- The output of a latch drive: it carries the arm that turns a door's latch.
- Datum: the shaft's axis, z = 0 on the upper bearing's inner ring, z outwards.
- Shaft: 5.98 mm in diameter where the hub slides on, ends at z = 11.2 mm, with a flat 2.5 mm from the axis over its last 7.5 mm.
- Inner ring: 8.2 mm across; the hub rests on it. Around it lies a fixed cap with an 11 mm bore, whose screw heads reach z = 2.6.
- Fixed stop pin: 2 mm in diameter, 9.5 mm from the axis, up to z = 4.8. It must stop the hub at 52° each way from the middle position, in which the shaft's flat faces the pin.
- Latch arm: four M3 screws on an 18 mm circle, on the outer face.
- Loads: 71 N along the axis, both ways; 0.8 N m against the stop.
- Clean air; 100 a year.

The body of this part is round about one axis, so it is turned: boss, rim and bore in one chucking, from 6061. The bore is 6 H7, which slides on the shaft with 0.02 to 0.03 mm of play.

An 8 mm boss, 3.1 mm high, rests on the inner ring and lifts the disc 0.5 mm clear of the cap's screw heads. The disc is 27 mm across, which leaves 3 mm of metal outside the arm's threads, and 8.5 mm thick.

The stop is a curved groove in the underside, 2.3 mm wide and 1.9 deep. At 0.8 N m the pin presses on its end with 84 N; over 2 x 1.45 mm that is 29 MPa, fine for aluminium. The drill points of the two rear arm threads open into the groove, above the pin, which does no harm.

One M3 set screw on the flat holds the hub, also against the 71 N pull. That needs a pull test.

CAD program (build123d, mm):

```python
"""Hub. Here z = 0 is the disc's underside, 3.12 mm above the inner ring on which the boss rests."""

import math
from collections import namedtuple
from build123d import *

HEAD_W = 50.8
HEAD_WALL = 6.35
HEAD_TOP = HEAD_W / 2
HEAD_IN = HEAD_W / 2 - HEAD_WALL
HUB_D, HUB_T, HUB_GAP, HUB_EDGE = 27, 8.5, 3.8, 0.3
HUB_PCD, HUB_BOSS_D = 18, 8
SPIGOT_H = 7
BEARING_ID = 6
FLANGE_NIP = 0.03
HARD_STOP = 52
STOP_PIN_D = 2
STOP_PIN_R = 9.5
GROOVE_W, GROOVE_H = 2.3, 1.9
GROOVE_HALF = HARD_STOP - math.degrees((GROOVE_W - STOP_PIN_D) / 2 / STOP_PIN_R)
CAP_W = HEAD_IN + SPIGOT_H + FLANGE_NIP
HUB_W = HEAD_TOP + HUB_GAP
HUB_BOSS_H = HUB_W - CAP_W
LEAD_IN = 0.3
PY = (0, 1, 0)
PZ = (0, 0, 1)


def polar(r, angle):
    return r * math.cos(math.radians(angle)), r * math.sin(math.radians(angle))


PITCH = {1.6: 0.35, 2: 0.4, 2.5: 0.45, 3: 0.5, 4: 0.7}
CBORE_D = 6
Holes = namedtuple("Holes", "kind d depth face at blind head", defaults=(False, 0))


def pilot_of(holes):
    """Diameter and depth of the drilled hole under a thread or a reamed hole."""
    if holes.kind == "tap":
        return round(holes.d - PITCH[holes.d], 2), holes.depth + 3 * PITCH[holes.d]
    return round(holes.d - 0.2, 1), holes.depth + 1


def mouth_of(holes):
    """Width of a hole's countersink or lead-in, if it has one."""
    return holes.head or (holes.d + 2 * LEAD_IN) * (holes.kind == "ream")


def hole_shape(holes):
    r, deep = holes.d / 2, holes.depth
    wall = [(r, 0), (r, -deep), (0, -deep)]
    if holes.kind == "counterbore":
        wall[:1] = [(CBORE_D / 2, 0), (CBORE_D / 2, -holes.head), (r, -holes.head)]
    elif mouth_of(holes):
        wall[:1] = [(mouth_of(holes) / 2, 0), (r, r - mouth_of(holes) / 2)]
    if holes.blind:
        d, end = pilot_of(holes)
        wall[-1:] = [(d / 2, -deep), (d / 2, -end), (0, -end - 0.3 * d)]
    return turned([(0, 0.1), (wall[0][0], 0.1), *wall])


def turned(outline):
    with BuildPart() as part:
        with BuildSketch(Plane.XZ):
            Polygon(*outline, align=None)
        revolve(axis=Axis.Z)
    return part.part


def seats(holes, lift=0):
    """A place at the mouth of each hole, lifted along it, with z pointing out."""
    return [Plane(Vector(at) + Vector(holes.face) * lift, z_dir=holes.face).location for at in holes.at]


def cut_holes(table):
    for holes in table.values():
        shape = hole_shape(holes)
        with Locations(*seats(holes)):
            add(shape, mode=Mode.SUBTRACT)


HUB_HOLES = dict(
    arm=Holes("tap", 3, 5, PZ, [(*polar(HUB_PCD / 2, 45 + 90 * k), HUB_T) for k in range(4)], True),
    screw=Holes("tap", 3, HUB_D / 2, PY, [(0, HUB_D / 2, HUB_T / 2)]))


def bore_outline(d, low, high):
    """A bore with a lead-in at both ends."""
    r = d / 2
    return [(0, low), (r + LEAD_IN, low), (r, low + LEAD_IN), (r, high - LEAD_IN), (r + LEAD_IN, high), (0, high)]


def hub_profile():
    r, boss, e = HUB_D / 2, HUB_BOSS_D / 2, HUB_EDGE
    return [(boss, -HUB_BOSS_H), (boss, 0), (r - e, 0), (r, e), (r, HUB_T - e), (r - e, HUB_T)]


def stop_groove():
    with BuildSketch() as groove:
        with BuildLine(mode=Mode.PRIVATE):
            middle = CenterArc((0, 0), STOP_PIN_R, 90 - GROOVE_HALF, 2 * GROOVE_HALF)
        SlotArc(middle, GROOVE_W)
    return groove.sketch


with BuildPart() as hub:
    add(turned([(0, -HUB_BOSS_H), *hub_profile(), (0, HUB_T)]))
    add(turned(bore_outline(BEARING_ID, -HUB_BOSS_H, HUB_T)), mode=Mode.SUBTRACT)  # 6 H7
    extrude(stop_groove(), amount=GROOVE_H, dir=PZ, mode=Mode.SUBTRACT)
    cut_holes(HUB_HOLES)

result = hub.part
```
